- Five 5.5 mm cables pass through the hollow shaft of a robot's forearm joint. This tube turns with the forearm and keeps them off the shaft, which spins at up to 3,200 rpm.
- The cables are drawn through with their plugs on. Each plug, up to 9 × 10 mm across, must pass the tube beside the other four cables.
- Datum: the reducer's output face, toward the elbow positive.
- The forearm's wall lies behind the datum, 7 mm thick, with a 39 mm recess 2 mm deep and a 24 mm hole.
- The reducer's output is bolted against that wall. Its middle opening is 37 mm.
- The shaft's bore is 25 mm and ends at 90 mm.
- The joint turns ±190°. The cables twist with it and press on the tube lightly.
- Dry inside; 400 a year.

The cables rub as they twist, so the tube is acetal: slippery, and kind to their jackets. Nothing seals on it, so it needn't be steel.

A 20 mm bore is 5 × 5.5² / 20² = 38% full, and lets the largest plug by beside four cables. With its 10 mm side to the wall, the plug reaches 9 − √(10² − 5²) = 0.34 mm past the tube's middle. The four cables lie side by side along the wall opposite, the outer two with their centres 6.67 mm aside and 2.85 mm beyond the middle. That is √(1.67² + 2.51²) = 3.0 mm from the plug's corners, and a cable's radius is 2.75 mm. With a 1.5 mm wall the outside is 23 mm, which leaves 1 mm all round in the spinning shaft. The tube is held at one end only, but 10 N at its tip bends it just 10 × 96³ / (3 × 2,800 × 5,880) = 0.18 mm.

The 2 mm flange fills the forearm's recess. The reducer's output overlaps its edge by about 1 mm, of which the flange's chamfer leaves 0.46 mm to bear on. That traps it, so there are no screws.

The tube runs to 96 mm, 6 mm past the shaft's end, and 2 mm past the forearm's wall at the other. The cables never meet a metal edge. It is turned from rod with a tailstock, as it is slim.

The model, in CadQuery:

```python
"""J4 guard tube. z = 0 is the flange's back, on the floor of the forearm's recess; the brief's datum is at z = 2, and +z points to the elbow."""

import cadquery as cq

FIT = 0.04  # comes off every spigot and shaft that slips into its hole; twice off the large ones
LEAD = 0.5  # lead-in chamfer

d = 23
bore = 20
flange = 39
thick = 2
below = 7
above = 96

flange_disc = (
    cq.Workplane("XY")
    .circle(flange / 2 - FIT)
    .extrude(thick)
    .edges()
    .chamfer(LEAD)
)

result = (
    cq.Workplane("XY", origin=(0, 0, -below))
    .circle(d / 2)
    .extrude(below + thick + above)
    .union(flange_disc)
    .faces(">Z")
    .workplane(origin=(0, 0, 0))
    .hole(bore)
    .faces("<Z or >Z")
    .edges()
    .chamfer(LEAD)
)
```
